One wall of a gripper housing carries both a tilt pivot and the gear motor that drives it; 20 a year, and light. From the pivot, a fixed 30 mm pin, x runs to the rear and z up. The motor's axis lies at z = 135, with a 60 mm pilot and six M8 threads on a 100 mm circle. Its pinion's tooth force, 4.3 kN, acts 108 mm from the wall. A 20 mm roof plate ends at z = 263, with M8 screws at x = -66, 12 and 90 and 8 mm dowels at -45 and 69, all at z = 253. Covers close front and rear, at x = -91 and 116, on M5 screws at z = 95 and 220, and -15 and 220. A 104 mm cap with four M6 screws on an 84 mm circle holds the pin. A yoke plate, 129.8 mm from the pivot, swings from the front to underneath.

Gears mesh well only if pin and motor keep their 135 mm, so both holes belong in one plate and are bored in one set-up. I laser-cut it from 10 mm 6061-T6 aluminium, which keeps the gripper light.

The tooth force tips the motor with 4.3 kN x 108 mm = 464 N m. Shared by six screws on the 100 mm circle, the worst one is pulled with 3.1 kN, which an M8 takes easily.

Below the pivot the outline follows a 91 mm radius at the front. A square corner there would come within about 1 mm of the swinging yoke plate; the round one leaves 39 mm. The lower rear corner is cut off at 45 degrees by 40 mm.

The M5 threads for the covers go into the plate's own edges, 12 mm deep, so no brackets are needed. The dowel holes are reamed together with the roof plate's.

CAD program (CadQuery, mm):

```python
"""Housing motor side, laid flat: from the pivot, y here is the brief's z, and z runs through the wall from its inner face outward."""

from math import cos, radians, sin, tan
import cadquery as cq

PITCH = {3: 0.5, 4: 0.7, 5: 0.8, 6: 1, 8: 1.25, 10: 1.5, 12: 1.75, 16: 2, 20: 2.5}
CLEAR = {3: 3.4, 4: 4.5, 5: 5.5, 6: 6.6, 8: 9, 10: 11, 12: 13.5, 16: 17.5, 20: 22}  # ISO 273, medium
DEBURR = 0.3  # the break on cut edges that a hand meets
PIN_D = 30
CASE_FRONT = -91
CASE_REAR = 116
CASE_TOP = 263
CASE_T = 10
CASE_TOP_T = 20
CASE_BEVEL = 40
CASE_SCREWS_X = (-66, 12, 90)
FRONT_SCREWS_Z = (95, 220)
REAR_SCREWS_Z = (-15, 220)
CASE_DOWELS_X = (-45, 69)
CASE_DOWEL_D = 8
MODULE = 3
PINION_TEETH = 18
SECTOR_TEETH = 72
MOTOR_Z = MODULE * (PINION_TEETH + SECTOR_TEETH) / 2
MOTOR_CIRCLE = 100
MOTOR_PILOT = 60
TILT_CAP_CIRCLE = 84


def polar(r, angle):
    return r * cos(radians(angle)), r * sin(radians(angle))


def ring(count, circle, y=0, start=0):
    points = [polar(circle / 2, start + 360 * k / count) for k in range(count)]
    return [(px, py + y) for px, py in points]


CASE_DOWELS = [(x, CASE_TOP - CASE_TOP_T / 2) for x in CASE_DOWELS_X]


def tapped(m, depth, x, y, way):
    """A blind thread from the wall's edge, along x that way, with the tap drill's hole three pitches deeper."""
    core = round(m - PITCH[m], 1)
    bottom = depth + 3 * PITCH[m]
    tip = bottom + core / 2 * tan(radians(31))
    return (
        cq.Workplane("XY", origin=(x, y, CASE_T / 2))
        .polyline([
            (0, 0),
            (0, m / 2),
            (way * depth, m / 2),
            (way * depth, core / 2),
            (way * bottom, core / 2),
            (way * tip, 0),
        ])
        .close()
        .revolve(360, (0, 0), (1, 0))
    )


def housing_side_blank():
    return (
        cq.Workplane("XY")
        .moveTo(CASE_FRONT, CASE_TOP)
        .lineTo(CASE_FRONT, 0)
        .threePointArc(polar(-CASE_FRONT, 225), (0, CASE_FRONT))
        .lineTo(CASE_REAR - CASE_BEVEL, CASE_FRONT)
        .lineTo(CASE_REAR, CASE_FRONT + CASE_BEVEL)
        .lineTo(CASE_REAR, CASE_TOP)
        .close()
        .extrude(CASE_T)
        .edges("|Z")
        .edges(cq.selectors.NearestToPointSelector((CASE_REAR, CASE_FRONT + CASE_BEVEL, CASE_T / 2)))
        .fillet(3)
        .faces("<Z or >Z")
        .edges()
        .chamfer(DEBURR)
    )


def make_housing_motor_side():
    side = (
        housing_side_blank()
        .copyWorkplane(cq.Workplane("XY", origin=(0, 0, CASE_T)))
        .pushPoints([(0, 0)])
        .hole(PIN_D)
        .pushPoints(ring(4, TILT_CAP_CIRCLE, start=45))
        .hole(6)
        .pushPoints([(x, CASE_TOP - CASE_TOP_T / 2) for x in CASE_SCREWS_X])
        .hole(CLEAR[8])
        .pushPoints(CASE_DOWELS)
        .hole(CASE_DOWEL_D)
        .pushPoints([(0, MOTOR_Z)])
        .hole(MOTOR_PILOT)
        .pushPoints(ring(6, MOTOR_CIRCLE, MOTOR_Z, 90))
        .hole(CLEAR[8])
    )
    for z in FRONT_SCREWS_Z:
        side = side.cut(tapped(5, 12, CASE_FRONT, z, 1))
    for z in REAR_SCREWS_Z:
        side = side.cut(tapped(5, 12, CASE_REAR, z, -1))
    return side


result = make_housing_motor_side()
```
